We need the outer frame of a sliding wire shelf for a laboratory incubator. It holds the shelf's wires together and slides in two channels, one on each side.

Widths and depths are from the shelf's middle. The channels are 7 mm high inside; their backs are at ±248.5 mm and the edges of their flanges at ±240. They are 350 mm long and level with the shelf when it is home. Nineteen 4 mm wires, 350 mm long, lie on the frame from front to back. Two 6 mm bars, 482 mm long, fit between its sides, 58 mm in front of and behind the middle.

The shelf carries 150 N of samples, spread evenly, and weighs 12 N itself. Users draw it 160 mm out to load it. It is wiped with 70% ethanol and goes through the autoclave. Production is 3000 a year.

A closed loop of round wire slides well and has no pockets to trap water. I use 6 mm stainless 304 wire, which stands ethanol and steam, bent to 494 × 350 mm outside.

The wire has 1 mm of play in the channel's height and 1.5 mm at each side, and lies fully on the flanges. Inside, the loop is 482 mm wide, which takes the bars.

Drawn out 160 mm, the loaded shelf has 162 × 160/350 = 74 N hanging free, 80 mm from the channels' ends on average. Two sides share it: 74 × 80 ÷ 2 ÷ 21.2 mm³ = 140 MPa, leaving out any help from the top wires. That is below yield, but a loaded shelf should still be tested drawn out.

The corners bend at 12 mm to the wire's middle, twice its diameter. The ends are butt-welded halfway along the rear side, where no bead can catch in a channel.

The model, in CadQuery:

```python
"""Shelf frame."""

import cadquery as cq

SHELF_W = 494
SHELF_D = 350
FRAME_D = 6
FRAME_R = 12


def hoop(w, h, r):
    """The middle line of a closed frame that is butt-jointed in the middle of one side."""
    x, y = w / 2, h / 2
    return (
        cq.Workplane("XY")
        .moveTo(0.05, y)
        .lineTo(x - r, y)
        .tangentArcPoint((x, y - r), relative=False)
        .lineTo(x, -y + r)
        .tangentArcPoint((x - r, -y), relative=False)
        .lineTo(-x + r, -y)
        .tangentArcPoint((-x, -y + r), relative=False)
        .lineTo(-x, y - r)
        .tangentArcPoint((-x + r, y), relative=False)
        .lineTo(-0.05, y)
        .wire()
    )


path = hoop(SHELF_W - FRAME_D, SHELF_D - FRAME_D, FRAME_R)
d = FRAME_D

result = (
    cq.Workplane("YZ", origin=(0.05, (SHELF_D - FRAME_D) / 2, 0))
    .circle(d / 2)
    .sweep(path)
)
```
